At each end of an exoskeleton's knee shaft, a greased needle bearing lies open to dust and trouser cloth. A cover is needed for it.

- The shaft is 15.9 mm across with an M5 thread in its end. It turns through 120° with the shank.
- The bearing round it is 20.6 mm across, in a housing boss 40 mm across. Shaft end, bearing and boss are flush, and bearing and boss stand still.
- The cover turns with the shaft and must not rub on the boss or the bearing.
- Any gap must be under 1 mm, so that cloth isn't drawn in.
- It may stand out 5 mm at most, with nothing proud of its face.
- It must come off with a hand tool for greasing.
- It carries no load beyond knocks. Indoors, in plain view.
- 160 a year.

The cap has to touch the turning shaft and nothing else. I turn it from 6061 bar with a raised land on its underside, 15 mm across and 0.6 mm high. The land sits on the 15.9 mm shaft end and holds the rest of the cap 0.6 mm off the bearing and boss: no rubbing, and too narrow a gap for cloth.

At 27 mm across it overlaps the bearing by about 3 mm all round. It is 4 mm thick because the countersink for a flush M5 head is 3.1 mm deep and needs metal under it. The outer edge is bevelled, 2 mm in and 1.2 mm down, so a passing sleeve or crutch slides off.

One central screw holds it and lets it off for greasing. The face, rim and hole are cut from the bar, and the land in a second chucking.

The model, in build123d:

```python
"""Knee pivot cap."""

import cmath
import math
from build123d import *

CAP_D = 27
CAP_T = 4
CAP_LAND = 15
CLEAR = {2.5: 2.9, 3: 3.4, 4: 4.5, 5: 5.5, 6: 6.6}  # ISO 273
UNDER = (Align.CENTER, Align.CENTER, Align.MAX)
CUT = Mode.SUBTRACT


def track(corners, closed=False):
    """Lines and arcs through corners (x, y) or (x, y, radius)."""
    points, count, bends = [complex(*c[:2]) for c in corners], len(corners), []
    for k, (corner, p) in enumerate(zip(corners, points)):
        if len(corner) < 3 or not closed and k in (0, count - 1):
            bends.append((p, p, []))
            continue
        before, after = (v / abs(v) for v in (p - points[k - 1], points[(k + 1) % count] - p))
        angle = cmath.phase(after / before)
        back = corner[2] * math.tan(abs(angle) / 2)
        bends.append((p - before * back, p + after * back, [(p - before * back, before, corner[2] * abs(angle), math.copysign(1 / corner[2], angle))]))
    stretches = []
    for (_, start, arc), (end, _, _) in zip(bends, bends[1:] + bends[:closed]):
        stretches += arc + ([(start, (end - start) / abs(end - start), abs(end - start), 0)] if abs(end - start) > 1e-6 else [])
    return stretches


def along(stretch, s, side=0):
    """The point s along a stretch and so far to its left."""
    start, heading, _, curve = stretch
    turn = cmath.exp(1j * curve * s)
    p = start + heading * ((turn - 1) / (1j * curve) if curve else s) + 1j * heading * turn * side
    return p.real, p.imag


def curves(stretches, side=0):
    return [Edge.make_three_point_arc(*(along(s, s[2] * f, side) for f in (0, 0.5, 1))) if s[3] else Edge.make_line(along(s, 0, side), along(s, s[2], side)) for s in stretches]


def facing_up(rim):
    face = Face(Wire(rim))
    return face if face.normal_at().Z > 0 else -face


def outline(corners):
    return facing_up(curves(track(corners, closed=True)))


def turned(profile, mode=Mode.ADD):
    """A profile of (radius, z) revolved about z."""
    revolve(Plane.XZ * outline(profile), Axis.Z, mode=mode)


def drill(spots, d, depth):
    with Locations(*spots):
        Cylinder(d / 2, depth, align=UNDER, mode=CUT)


def countersink(spots, m, depth):
    """For ISO 10642 heads."""
    drill(spots, CLEAR[m], depth)
    with Locations(*spots):
        Cone(m / 2, 1.12 * m, 0.62 * m, align=UNDER, mode=CUT)


with BuildPart() as cap:
    turned([(0, 0), (CAP_LAND / 2, 0), (CAP_LAND / 2, 0.6), (CAP_D / 2, 0.6), (CAP_D / 2, CAP_T - 1.2), (CAP_D / 2 - 2, CAP_T), (0, CAP_T)])
    countersink([Pos(0, 0, CAP_T)], 5, CAP_T)

result = cap.part
```
